In a motor's holding brake, a rotating disc is pressed with 245 N against a fixed plate, which must take half of the 4.6 Nm. Set the datum on the plate's rubbing face, on the axis, with angles from x and y up. The disc rubs between 42 and 51 mm in diameter, and its boss, 32.6 mm at most, passes through the middle. Three posts of 6.2 mm carry the plate on a 58 mm circle at 45°, 165° and 285°, each with an M3 button-head screw. On the same circle, from 105°, three M3 screws with 5.5 mm heads must pass the finished brake from the front. Two wires run 31.2 mm above the axis. All this sits in a 69 mm bore, and 5 mm in front of the rubbing face the motor's winding begins, so screw heads must fit in there too. We need 20,000 a year.

It is a flat ring, blanked from DC01 and ground on both faces to 2.3 mm. With the 1.65 mm screw heads it takes up 3.95 of the 5 mm in front.

The outside is 67 mm. That covers the posts' full end faces, which reach out to a radius of 32.1 mm, and leaves 1 mm to the surrounding bore. The 35 mm bore clears the disc's boss by 1.2 mm all round, and the friction ring lies wholly on steel.

Three 3.4 mm holes take the plate's own screws. Between them, three open notches, 6.5 mm wide, let the brake's mounting screws and their key through, so the brake can be built on the bench and then screwed in. A flat at 30.8 mm clears the wires.

Grinding matters because the plate's flatness goes straight into the brake's air gap. The faces are phosphated dry, since oil or zinc would change the lining's grip.

The model, in build123d:

```python
"""Brake plate, drawn from its front face with z toward the disc: the rubbing face, the brief's datum, lies at z = 2.3."""

from math import cos, radians, sin
from build123d import *

M3_CLEAR = 3.4
BRAKE_CIRCLE = 58
SPACER_ANGLE = 45
BRAKE_SCREW_ANGLE = 105
LEAD_FLAT = 30.8
PLATE_T = 2.3
PLATE_D = 67
PLATE_BORE = 35
NOTCH_W = 6.5


def polar(radius, angle):
    return radius * cos(radians(angle)), radius * sin(radians(angle))


def around(circle, count, first):
    """Centres of holes spaced evenly on a circle of that diameter."""
    return [polar(circle / 2, first + 360 * k / count) for k in range(count)]


SPACER_HOLES = around(BRAKE_CIRCLE, 3, SPACER_ANGLE)


def notched_ring(outside, bore, notches):
    """A brake plate with open notches at these angles on the brake's screw circle, and a flat where the two wires pass."""
    with BuildSketch() as outline:
        Circle(outside / 2)
        with Locations((0, LEAD_FLAT)):
            Rectangle(outside, outside, align=(Align.CENTER, Align.MIN), mode=Mode.SUBTRACT)
        for angle in notches:
            with PolarLocations(BRAKE_CIRCLE / 2 + NOTCH_W, 1, angle):
                SlotCenterToCenter(2 * NOTCH_W, NOTCH_W, mode=Mode.SUBTRACT)
        fillet([v for v in outline.vertices() if Vector(v).length > LEAD_FLAT - 0.1 and abs(v.Y) > 1e-3], 1.2)
        Circle(bore / 2, mode=Mode.SUBTRACT)
    return outline.sketch


with BuildPart() as plate:
    extrude(notched_ring(PLATE_D, PLATE_BORE, [BRAKE_SCREW_ANGLE + 120 * k for k in range(3)]), amount=PLATE_T)
    with Locations(SPACER_HOLES):
        Hole(M3_CLEAR / 2)

result = plate.part
```
